A small circuit board measures the air and sound of a poultry house from outside a robot's rear wall. Design its housing.

The board is 70 mm wide, 52 mm deep and 1.6 mm thick. It stands out square from the wall, starting 3 mm from it, with its sensors facing down. Its plug socket passes through the wall, with the axis 13 mm below the board, and a nut inside holds it. The wall is 3 mm ABS and leans in by 1° toward its top, so the board rises by 1° outward. Two 3.5 mm tapping screws, 9.5 mm long, come through it from inside, 42 mm to each side of the socket's axis and level with it.

House air must reach the sensors freely, through a 6 mm foam filter. Falling dust, fog and washing spray from above must not. Nothing loads the housing but knocks. 50 a year.

Air may come in from below only, so the housing is a box that is open to the wall and slotted in its floor. With grooves inside and 50 a year, laser-sintered PA12 makes it in one piece without a tool.

The box is 75 mm wide, 44 mm high and stands out 58.5 mm. Its side walls are 4 mm thick, because each has a groove 1.9 mm deep for an edge of the board. The grooves are 2.2 mm high for the 1.6 mm board, so the hood slides over it from behind and needs no screws in the board. The other walls are 2.5 mm.

Eight slots of 5 × 44 mm in the floor give 1,760 mm² for air. The foam lies on them, below the sensors.

An ear at each side, 10 mm deep, has a 2.8 mm hole that the tapping screws cut into. The holes are blind, so no water enters at the ears' outer ends.

The roof falls 1 mm toward the wall, so washing water would seep in behind a dry rim to the board, and along the screws into the robot. The hood is therefore fitted with a 2 mm bead of silicone-free MS polymer sealant on its rim, along the top, down both sides and round each screw hole. Silicone must not be used here, because its vapour can spoil the air sensors. The lower edge stays free of it, as a drain. To change the board or the foam, the bead is cut, and a new one is laid.

The model, in CadQuery:

```python
"""Climate hood. z = 0 lies on the robot's wall, x = y = 0 is the socket's axis, and y points down: the board slides into two grooves, and looks down through a filter at the slots."""

import cadquery as cq

SIDES = (1, -1)  # left, right

SOCKET_FLANGE = 3
SOCKET_RISE = 13
BOARD_T = 1.6
CLIMATE_SIZE = (70, 52)
CLIMATE_SCREWS = [(s * 42, 0) for s in SIDES]


def block(x, y, z):
    """A box from z = 0 up to z; x is a half width, y a pair of coordinates."""
    return cq.Workplane("XY", origin=(0, y[0], 0)).box(
        2 * x, y[1] - y[0], z, centered=(True, False, False)
    )


CLIMATE_ROOM = (CLIMATE_SIZE[0] / 2 - 1.5, (-SOCKET_RISE - 6, 20), CLIMATE_SIZE[1] + SOCKET_FLANGE + 1)

x, (top, floor), deep = CLIMATE_ROOM
hood = (
    block(x + 4, (top - 2.5, floor + 2.5), deep + 2.5)
    .edges("|Z")
    .fillet(4)
    .faces(">Z")
    .edges()
    .fillet(2)
)
ears = cq.Workplane("XY").slot2D(2 * CLIMATE_SCREWS[0][0] + 10, 10).extrude(10)
room = block(x, (top, floor), deep)  # the rim is sealed to the wall, except along its lower edge
grooves = block(CLIMATE_SIZE[0] / 2 + 0.4, (-SOCKET_RISE - BOARD_T - 0.3, 0.3 - SOCKET_RISE), deep)
slots = (
    cq.Workplane("XY", origin=(0, floor, deep / 2))
    .rarray(8, 1, 8, 1)
    .box(5, 8, deep - 12)
)
screws = cq.Workplane("XY").pushPoints(CLIMATE_SCREWS).circle(2.8 / 2).extrude(8)

result = hood.union(ears).cut(room).cut(grooves).cut(slots).cut(screws)
```
